A robot's tool hangs from a round disc, and its table must lean 13° to that disc. Two of these parts, one on each side, hold the table.

Datum: centre of the robot's flange face; Z square to the table, X toward the tool's back.
- The disc is 176 mm across. Its underside crosses the Z axis 18.5 mm below the datum and falls 13° toward the back.
- The table's top is 230 mm below, from X -135 to 74. A window in it reaches 66 mm to each side of the centre.
- A cross plate closes the back at X 58.
- Six M10 screws on a 125 mm circle hold the disc to the robot, with their heads under the disc. On each side one head, 16 mm across, reaches 70.5 mm off centre.
- The tool's 1,619 N may act sideways at the platen, 319 mm below.
- 600 a year.

The 13° can sit in the table, the disc or the upright. I put it in the upright's top edge, where a laser cuts it at no extra cost and the disc and table stay simple. The plate is S235, 10 mm thick, welded and then painted.

It is 128 mm wide, from X -70 to the cross plate at X 58. The front edge is 228 mm high and the back edge 198 mm. Standing from 72 to 82 mm off centre, it clears the table's window by 6 mm and still lies under the disc. A screw head comes within 1.5 mm of its inner face, so the inside fillet to the disc stops for 30 mm there, 15 mm to each side of the screw.

At its outer face the disc covers only 64 mm of the top edge, so that is the weak section. Half the load, acting front to back, gives 810 N x 0.3 m = 243 N m there, and 243,000 / (10 x 64²/6) = 36 MPa. From side to side the load bends the plate across its 10 mm, which is worse. With its ends held by disc and table, and no help from the cross plate, that is 810 N x 0.21 m / 2 = 85 N m, and 85,000 / (64 x 10²/6) = 80 MPa. S235 yields at 235 MPa, so it holds both ways.

The model, in FreeCAD:

```python
"""Tool side. X and Z run from the brief's datum; Y 0 is the plate's own mid-plane, which stands 77 mm off centre."""

import math
import FreeCAD as App
import Part
from FreeCAD import Vector

FRAME_T = 10
TILT = 13
ADAPTER_T = 18
TABLE_Z = -230

TOOL_SIDE_X = (-70, 58)


def make_tool_side():
    x0, x1 = TOOL_SIDE_X
    tilt = math.radians(TILT)
    z0, z1 = [-ADAPTER_T / math.cos(tilt) - x * math.tan(tilt) for x in TOOL_SIDE_X]
    y = -FRAME_T / 2
    outline = Part.makePolygon([
        Vector(x0, y, TABLE_Z),
        Vector(x1, y, TABLE_Z),
        Vector(x1, y, z1),
        Vector(x0, y, z0),
        Vector(x0, y, TABLE_Z),
    ])
    return Part.Face(outline).extrude(Vector(0, FRAME_T, 0))


result = make_tool_side()
Part.show(result)
```
